This turntable carries portions of sticky rice through a forming machine in steps of 60 degrees, one a second. Datum: the centre of its top, z up, in mm.

At radius 79, six portions of up to 22 g drop in from a strand 45 long radially and 21 wide. Under each is a loose lifter, 51.4 x 21.4 with rounded ends, that travels from z -25.5 to 0. Its skirt hangs 15 below its floor, and a nose in its middle 26 below. The noses ride on a fixed ramp, 3.8 wide at radius 78.5, whose top reaches z -26. A die presses on the rice with about 50 N.

The table sits on a 54 mm flange at z -40, round a 20 mm hub, and two 5 mm pins at radius 22.2 turn it; hub and pins end at z -32. A knob, 95.6 across and 3 thick, clamps it and should lie flush. The well round it has radius 111.5 and its floor at z -54. The table is lifted out nightly with its lifters. Yearly: 2,400.

HDPE lets rice go, stands hot water and is light to start and stop. Moulding makes the disc, six sleeves and centre cup in one piece.

The disc has a radius of 110 mm, 1.5 less than the well, and a skirt 18 mm deep that stiffens its edge. The pockets are 52.6 x 22.6 mm with 8 mm corners, so a lifter has 0.6 mm all round at the mouth. Draft narrows them by 0.4 mm a side toward the floor, which leaves 0.2 mm round the foot of a lowered lifter; the moulds of both pieces must keep that gap open. A 1 mm bevel leads the rice in.

Sleeves 44 mm deep guide the lifters. Each keeps a floor 2.5 mm thick, so the lifters stay in when the table is lifted, and come out from above for washing. A notch 12.4 mm wide through floor and sleeve lets the ramp pass, with 0.7 mm over its highest part.

The centre drops to a cup that stands on the flange. It has six pin holes for the two pins, so the table fits in any of its six positions. A recess 4 mm deep sinks the knob.

The part in FreeCAD (millimetres):

```python
"""Table."""

import math
import FreeCAD as App
import Part
from FreeCAD import Vector

WALL = 3  # cup, recess and skirt
THIN = 2.5  # floors of the sleeves
FINE_DRAFT = 0.55  # polished faces and deep cores
SHUT_DRAFT = 3  # edges of notches, where cavity and core shut on each other
FOOT_H = 10
TABLE_R = 110
TABLE_TOP = 117
TABLE_T = 3.5
TABLE_SKIRT = 18
POCKETS, POCKET_R, POCKET_L, POCKET_W, POCKET_CORNER, POCKET_LEAD = 6, 79, 52.6, 22.6, 8, 1
CENTRE_R = 48
CUP_R = 27
SLEEVE_DEEP = 44
LIFTER_H = 26
TABLE_DRIVER = [(54, 4), (20, 8)]
TABLE_PIN, TABLE_PIN_R = (5, 12), 22.2
PLATE_T = 2.5
FLOOR_TOP = FOOT_H + PLATE_T
BEARING_W = 5
BEARING_LIP = 1.1
K5 = 0.007
TABLE_SHAFT = [(8 + K5, 5), (11.98, 35.6), (14, 2), (12 + K5, 5), (11.98, 16.8), (9.98, 12), (4.6, 2), (6, 7)]
SHAFT_FOOT = FLOOR_TOP + BEARING_LIP - BEARING_W
TABLE_SEAT = SHAFT_FOOT + sum(length for _, length in TABLE_SHAFT[:5])


def span(steps, count=None):
    return sum(length for _, length in steps[:count])


def outline(corners):
    """A wire in XY through corners (u, v), or (u, v, radius) where they are rounded."""
    points = [Vector(c[0], c[1], 0) for c in corners]
    count = len(corners)
    arcs = []
    for i, corner in enumerate(corners):
        p = points[i]
        radius = corner[2] if len(corner) > 2 else 0
        if not radius:
            arcs.append((p, None, p))
            continue
        back = (points[i - 1] - p).normalize()
        ahead = (points[(i + 1) % count] - p).normalize()
        half = back.getAngle(ahead) / 2
        reach = radius / math.tan(half)
        middle = p + (back + ahead).normalize() * (radius / math.sin(half) - radius)
        arcs.append((p + back * reach, middle, p + ahead * reach))
    edges = []
    for i, (start, middle, end) in enumerate(arcs):
        if middle is not None:
            edges.append(Part.Arc(start, middle, end).toShape())
        edges.append(Part.LineSegment(end, arcs[(i + 1) % count][0]).toShape())
    return Part.Wire(edges)


def oblong(length, width, radius, z):
    u, v = length / 2, width / 2
    wire = outline([(-u, -v, radius), (u, -v, radius), (u, v, radius), (-u, v, radius)])
    return wire.translated(Vector(0, 0, z))


def drafted(length, width, radius, z, amount, angle):
    """An oblong prism from z to z + amount, with walls that lean in by angle."""
    lean = abs(amount) * math.tan(math.radians(angle))
    near = oblong(length, width, radius, z)
    far = oblong(length - 2 * lean, width - 2 * lean, max(radius - lean, 0), z + amount)
    return Part.makeLoft([near, far], True, True)


def spun(corners):
    """Revolves corners (radius, z) about z."""
    face = Part.Face(outline(corners).rotated(Vector(0, 0, 0), Vector(1, 0, 0), 90))
    return face.revolve(Vector(0, 0, 0), Vector(0, 0, 1), 360)


def around(shape, radius, start=0):
    """Copies of shape, one for each pocket, on a circle about z."""
    first = shape.translated(Vector(radius, 0, 0))
    return [first.rotated(Vector(0, 0, 0), Vector(0, 0, 1), start + i * 360 / POCKETS) for i in range(POCKETS)]


def pockets(z, amount, angle, grow=0):
    prism = drafted(POCKET_L + 2 * grow, POCKET_W + 2 * grow, POCKET_CORNER + grow, z, amount, angle)
    return around(prism, POCKET_R)


def ramp_gates():
    """Notches in the pockets' sleeves, through which the ramp passes."""
    gate = drafted(12.4, POCKET_W + 8, 0, -SLEEVE_DEEP - 1, SLEEVE_DEEP + 1 - LIFTER_H + 0.7, SHUT_DRAFT)
    return around(gate, POCKET_R - 0.5)


def table_well(inset=0):
    """Outline (radius, z) of the recess and the cup under the knob, from the top inward."""
    floor, ledge = TABLE_SEAT + span(TABLE_DRIVER, 1) + WALL - TABLE_TOP - inset, -WALL - 1 - inset
    return [(CENTRE_R + 0.3 + inset, -inset * TABLE_T / WALL), (CENTRE_R + 0.2 + inset, ledge), (CUP_R + inset, ledge, 4 - inset), (CUP_R - 0.6 + inset, floor, 1 + inset), (TABLE_DRIVER[1][0] / 2 + 0.1, floor)]


seat = table_well(WALL)[-1][1]
table = spun([*table_well()[::-1], (TABLE_R - 0.3, 0, 3), (TABLE_R, -TABLE_SKIRT), (TABLE_R - WALL, -TABLE_SKIRT), (TABLE_R - WALL - 0.3, -TABLE_T), *table_well(WALL)])
table = table.multiFuse(pockets(-TABLE_T, TABLE_T - SLEEVE_DEEP, FINE_DRAFT, 2.3)).removeSplitter()
table = table.cut(pockets(0, THIN - SLEEVE_DEEP, FINE_DRAFT))
table = table.cut(pockets(0, -POCKET_LEAD - 0.3, 45, POCKET_LEAD))
table = table.cut(ramp_gates())
# for the driver's pins
pin_hole = Part.makeCylinder(TABLE_PIN[0] / 2 + 0.12, WALL, Vector(0, 0, seat))
table = table.cut(around(pin_hole, TABLE_PIN_R, 90))

result = table.removeSplitter()
Part.show(result)
```
